A sander's belt arm swings from upright to flat about the motor and locks anywhere; this bracket is its joint. Datum: motor axis and motor shoulder, arm upright.

The motor's boss is 80 mm across and 24 mm long, inside a bronze liner, 23 × 1 mm. A quarter slot under the boss, 12 mm out, takes the dog of an M8 stop screw, which sits 45° below the back when the arm is upright. The screw keys the liner, keeps the arm on the boss and stops it upright. The steel bed starts 24 mm out, with M8 screws 23 mm ahead and 26 mm behind, 70 and 146 mm up. It needs aligning.

The belt table tilts against the motor-side face, about a point 39.5 mm ahead and 128 mm up. It has a steel arc, 8 × 4 mm, at 23 mm radius, and an M8 clamp 22.4 mm ahead, 89.6 mm up. A 4 mm stop pin in the arc reaches 7.3 mm in and ends the tilt 2° above level; a heel that meets the bracket's front edge, 33 mm ahead, ends it at 47°. The pointer's M4 screw sits 33.6 mm behind, 111.1 mm up.

A 14 mm rod, 180 mm up, points backward and props the flat arm; its reach is adjusted.

Belt and weight: 450 N, 98 mm outside the boss's middle. Holding torque: 39 N·m, friction 0.1. 3,000 yearly.

The load makes 450 × 0.098 = 44 N·m across the pivot, so the collar uses the full 24 mm between motor and bed. On the liner's 23 mm this gives 44,000 / (80 × 23² / 6) = 6 MPa at the edges. So thick a section easily traps gas in pressure die casting. I cast it by gravity in A356, then face and bore it.

The collar is bored to 82 mm, with a 10 mm wall, and slit at the front. To hold 39 N·m, an M8 pinch screw through two lugs must pull 39 / (2π × 0.1 × 0.04) = 1.6 kN.

The table's axis lies 6.5 mm ahead of the bracket's edge, so an arc groove, 8.3 mm wide, guides the table instead of a pin.

Four more M8 threads beside the bed's screws take jack screws for alignment. The rod's hole is 22 mm deep for adjustment, with an M6 thread for its set screw.

The part in FreeCAD (millimetres):

```python
"""Pivot bracket. Split collar and side plate of the arm; its origin is on the motor's axis, in the face toward the motor."""

import math

import FreeCAD as App
import Part
from FreeCAD import Vector

RIGHT = Vector(1, 0, 0)
UP = Vector(0, 0, 1)
SIDES = (-1, 1)
DRAFT = 1.5
CLEAR = {4: 4.5, 5: 5.5, 6: 6.6, 8: 9}  # clearance holes, ISO 273
PITCH, TAP_DRILL = {4: 0.7, 5: 0.8, 6: 1, 8: 1.25}, {4: 3.3, 5: 4.2, 6: 5, 8: 6.8}
BOSS_THREAD = 10
MOTOR_X = -32
SHELL_L = 160
SOCKET = 5
SHOULDER = 41
BOSS_D = 80
SHIELD_X = [MOTOR_X + s * (SHELL_L / 2 - SOCKET) for s in SIDES]
LEAD_IN = 0.5
GRIT_T = 1
TABLE_GAP = 1.5
TILT = 45
TILT_ENDS = (-2, TILT + 2)  # the belt table runs past both ends of its scale, so that it can be set true
DRUM_D = 74
BELT_X = 194
BED_W = 172
BED_LEFT = BELT_X - BED_W / 2
BRACKET_X = SHIELD_X[1] + SHOULDER
BRACKET_T = BED_LEFT - BRACKET_X
BRACKET_STOCK = 1
COLLAR_R, BRACKET_Y, BRACKET_TOP, TOWER_Y, TOWER_TOP = 51, (-33, 40), 163, 8, 193
BRACKET_CORE = ((-5, 54), (17, 54), (17, 90), (26, 90), (26, 136), (17, 136), (17, 156), (-5, 156), (-5, 136), (-25, 136), (-25, 100), (-5, 100))
PINCH_Y, LUG_END, LUG_H, SLIT, ARM_SWING = -66, -77, 16, 3, 90
PIVOT_LINER_T = 1
COLLAR_BORE = BOSS_D + 2 * PIVOT_LINER_T
PINCH_SPOT, PINCH_SEAT, BRACKET_SINK_D = 18, 1.5 - LUG_H, 9.5
STOP_ANGLE = ARM_SWING / 2 - 90
BED_SCREWS = [(y, z) for y in (-23, 26) for z in (70, 146)]
JACK_SCREWS = [(y, z) for y in (-14, 33) for z in (80, 155)]
ROD_D = 14
ROD_Z = 180
ROD_IN = 16
ROD_X, ROD_HOLE, ROD_SCREW_Y, ROD_SINK_D = BRACKET_T / 2 + 1.5, (ROD_D + 0.1, ROD_IN + 6), BRACKET_Y[1] - 8, 7
BELT_PIVOT = (-DRUM_D / 2 - GRIT_T - TABLE_GAP, 128)  # y, z of the table's inner edge
QUADRANT_SLOT_R = 42
QUADRANT_CLAMP = -66
GUIDE_R = 23
GUIDE_PINS = (-42, -94)
GUIDE_GROOVE = (8.3, 4.5)
STOP_GROOVE, STOP_START, STOP_END = (4.4, 7.8), 10, GUIDE_PINS[0] + TILT_ENDS[0] + 0.4  # in the guide groove's floor: its end stops the belt table's stop pin
POINTER_R, POINTER_ANGLE = 75, -13


def polar(r, angle, centre=(0, 0)):
    return (centre[0] + r * math.cos(math.radians(angle)), centre[1] + r * math.sin(math.radians(angle)))


def rounded(*corners):
    """The corners (x, y) of a polygon as points, or as arcs (start, middle, end) where (x, y, radius) rounds one."""
    points, runs = [Vector(*c[:2]) for c in corners], []
    for i, (point, corner) in enumerate(zip(points, corners)):
        if len(corner) == 2:
            runs.append([point])
            continue
        a, b = [(points[(i + k) % len(points)] - point).normalize() for k in SIDES]
        half, r = a.getAngle(b) / 2, corner[2]
        runs.append([point + a * (r / math.tan(half)), point + (a + b).normalize() * (r / math.sin(half) - r), point + b * (r / math.tan(half))])
    return runs


def joined(runs):
    """The closed row of edges through these points and arcs."""
    edges = []
    for run, following in zip(runs, runs[1:] + runs[:1]):
        if len(run) == 3:
            edges.append(Part.Arc(*run).toShape())
        if (following[0] - run[-1]).Length > 1e-6:
            edges.append(Part.makeLine(run[-1], following[0]))
    return edges


def window(x0, x1, y0, y1, r=0):
    """A rectangle between two x and two y, with corners of radius r."""
    return joined(rounded(*[(x, y, r) if r else (x, y) for x, y in ((x0, y0), (x1, y0), (x1, y1), (x0, y1))]))


def prism(edges, start, end):
    """The room inside these edges, from one z to another."""
    face = Part.Face(Part.Wire(edges))
    return face.translated(UP * start).extrude(UP * (end - start))


def arc_slot(r, width, a0, a1, centre=(0, 0)):
    """Part of a ring with round ends, from angle a0 up to a1."""
    inner, outer = [[Vector(*polar(radius, a, centre)) for a in (a0, (a0 + a1) / 2, a1)] for radius in (r - width / 2, r + width / 2)]
    ends = []
    for k, angle, way in ((0, a0, -90), (2, a1, 90)):
        tip = Vector(*polar(width / 2, angle + way, polar(r, angle, centre)))
        ends.append(Part.Arc(inner[k], tip, outer[k]).toShape())
    return [Part.Arc(*inner).toShape(), ends[1], Part.Arc(*outer).toShape(), ends[0]]


def rod(d, start, end):
    """A cylinder from point to point, for a boss or a hole."""
    start = Vector(*start)
    way = Vector(*end) - start
    return Part.makeCylinder(d / 2, way.Length, start, way)


def drafted(edges, depth, angle=DRAFT, r=0):
    """A boss, or the room of a pocket, that narrows from its counterclockwise edges over depth; its far edges are rounded to r."""
    height = abs(depth)
    inset, rise = height * math.tan(math.radians(angle)), UP * height

    def inward(edge, parameter):
        return UP.cross(edge.tangentAt(parameter))

    tips = []
    for i, edge in enumerate(edges):
        before = inward(edges[i - 1], edges[i - 1].LastParameter)
        after = inward(edge, edge.FirstParameter)
        tips.append(edge.valueAt(edge.FirstParameter) + (before + after) * (inset / (1 + before.dot(after))) + rise)
    sides, rim = [], []
    for edge, a, b in zip(edges, tips, tips[1:] + tips[:1]):
        first, last = edge.FirstParameter, edge.LastParameter
        start, end = edge.valueAt(first), edge.valueAt(last)
        if isinstance(edge.Curve, Part.Circle):
            middle = (first + last) / 2
            rim.append(Part.Arc(a, edge.valueAt(middle) + inward(edge, middle) * inset + rise, b).toShape())
            sides.append(Part.makeLine(start, a).revolve(edge.Curve.Center, edge.Curve.Axis, math.degrees(last - first)))
        else:
            rim.append(Part.makeLine(a, b))
            sides.append(Part.Face(Part.makePolygon([start, end, b, a, start])))
    caps = [Part.Face(Part.Wire(row)) for row in (edges, rim)]
    solid = Part.makeSolid(Part.makeShell(sides + caps))
    if r:
        solid = solid.makeFillet(r, [e for e in solid.Edges if abs(e.CenterOfMass.z - height) < 0.001])
    return solid if depth > 0 else solid.mirror(Vector(0, 0, 0), UP)


def tapped(d, start, way, depth):
    """A blind tapped hole, drilled three pitches deeper than its thread."""
    start = Vector(*start)
    return [rod(d, start, start + way * depth), rod(TAP_DRILL[d], start + way * depth, start + way * (depth + 3 * PITCH[d]))]


def countersunk(d, sink, place, depth):
    """A hole to the right from the face toward the motor, with a 90 degree countersink."""
    start = Vector(0, *place)
    return [Part.makeCylinder(d / 2, depth, start, RIGHT), Part.makeCone(sink / 2, d / 2, (sink - d) / 2, start, RIGHT)]


def across(shape, x):
    """Puts a shape drawn in x, y on the plane (y, z) at x; its z then points to the right."""
    return shape.transformed(App.Placement(Vector(x, 0, 0), App.Rotation(Vector(1, 1, 1), 120)).toMatrix())


def bracket_plan():
    """Collar, side plate and lugs in y and z, with radii of 6 where they meet the collar."""
    front, back = BRACKET_Y
    r = 6
    reach = COLLAR_R + r

    def blend(centre, wall):
        """Arc from the collar to a wall."""
        middle = ((wall - centre) * (1 / r) - centre * (1 / reach)).normalize()
        return [centre * (COLLAR_R / reach), centre + middle * r, wall]

    front_z = math.sqrt(reach ** 2 - (front - r) ** 2)
    back_z = math.sqrt(reach ** 2 - (back + r) ** 2)
    lug_y = -math.sqrt(reach ** 2 - (LUG_H + r) ** 2)
    at_front = blend(Vector(front - r, front_z), Vector(front, front_z))
    at_back = blend(Vector(back + r, back_z), Vector(back, back_z))
    over_lug = blend(Vector(lug_y, LUG_H + r), Vector(lug_y, LUG_H))
    under_lug = blend(Vector(lug_y, -LUG_H - r), Vector(lug_y, -LUG_H))
    plate = rounded((front, 0), (back, 0), (back, TOWER_TOP, 10), (TOWER_Y, TOWER_TOP, 10), (TOWER_Y, BRACKET_TOP, 3), (front, BRACKET_TOP, 7))
    return joined([
        *plate[2:],
        at_front[::-1],
        [at_front[0], Vector(*polar(COLLAR_R, 145)), over_lug[0]],
        over_lug,
        [Vector(LUG_END, LUG_H)],
        [Vector(LUG_END, -LUG_H)],
        under_lug[::-1],
        [under_lug[0], Vector(0, -COLLAR_R), at_back[0]],
        at_back,
    ])


def bracket_casting():
    """The arm's bracket, parted in the middle of its thickness, with stock on both faces."""
    mid = BRACKET_T / 2
    plan = bracket_plan()
    left, right = [across(drafted(plan, s * (mid + BRACKET_STOCK), r=3), mid) for s in SIDES]
    casting = left.fuse(right).removeSplitter()
    # the lugs are rounded about the pinch screw
    ends = prism(window(-mid, 3 * mid, LUG_END - 1, LUG_END + 7.5), -LUG_H - 1, LUG_H + 1)
    casting = casting.cut(ends.cut(prism(window(0, BRACKET_T, LUG_END, 0, 8), -LUG_H - 2, LUG_H + 2)))
    # cored from the bed's side between the screws
    core = joined(rounded(*[(*corner, 4) for corner in BRACKET_CORE]))
    return casting.cut(across(drafted(core, -mid - 3, 2 * DRAFT, 3), BRACKET_T + 2))


BELT_CLAMP, POINTER = polar(QUADRANT_SLOT_R, QUADRANT_CLAMP, BELT_PIVOT), polar(POINTER_R, POINTER_ANGLE, BELT_PIVOT)

back, mid = BRACKET_Y[1], BRACKET_T / 2
bracket = bracket_casting().common(Part.makeBox(BRACKET_T, 300, 300, Vector(0, -100, -60)))
for tool in countersunk(COLLAR_BORE, COLLAR_BORE + 2 * LEAD_IN, (0, 0), BRACKET_T + 1):
    bracket = bracket.cut(tool)
bracket = bracket.cut(Part.makeBox(BRACKET_T, -2 * LUG_END, SLIT, Vector(0, 2 * LUG_END, -SLIT / 2)))
stop_hole = Part.makeCylinder(4, COLLAR_R + 1, Vector(mid, 0, 0), UP)  # for the stop screw
bracket = bracket.cut(stop_hole.rotated(Vector(0, 0, 0), RIGHT, STOP_ANGLE - 90))
# arc groove that guides the table, and the narrower one for its stop pin
for (width, depth), start, end in ((GUIDE_GROOVE, -90, 90), (STOP_GROOVE, STOP_END, STOP_START)):
    bracket = bracket.cut(across(prism(arc_slot(GUIDE_R, width, start, end, BELT_PIVOT), 0, depth), 0))
for places, d, sink, depth in (([*BED_SCREWS, *JACK_SCREWS, BELT_CLAMP], 8, BRACKET_SINK_D, BRACKET_T + 1), ([(ROD_SCREW_Y, ROD_Z)], 6, ROD_SINK_D, ROD_X)):
    for place in places:
        for tool in countersunk(d, sink, place, depth):
            bracket = bracket.cut(tool)
for tool in tapped(4, (0, *POINTER), RIGHT, BOSS_THREAD):
    bracket = bracket.cut(tool)
bracket = bracket.cut(rod(8, (mid, PINCH_Y, 0), (mid, PINCH_Y, LUG_H + 1)))
bracket = bracket.cut(rod(CLEAR[8], (mid, PINCH_Y, 0), (mid, PINCH_Y, -LUG_H - 1)))
# spot face for the pinch screw's washer
bracket = bracket.cut(rod(PINCH_SPOT, (mid, PINCH_Y, PINCH_SEAT), (mid, PINCH_Y, -LUG_H - 1)))
bracket = bracket.cut(rod(ROD_HOLE[0], (ROD_X, back + 1, ROD_Z), (ROD_X, back - ROD_HOLE[1], ROD_Z)))

result = bracket.removeSplitter()
Part.show(result)
```
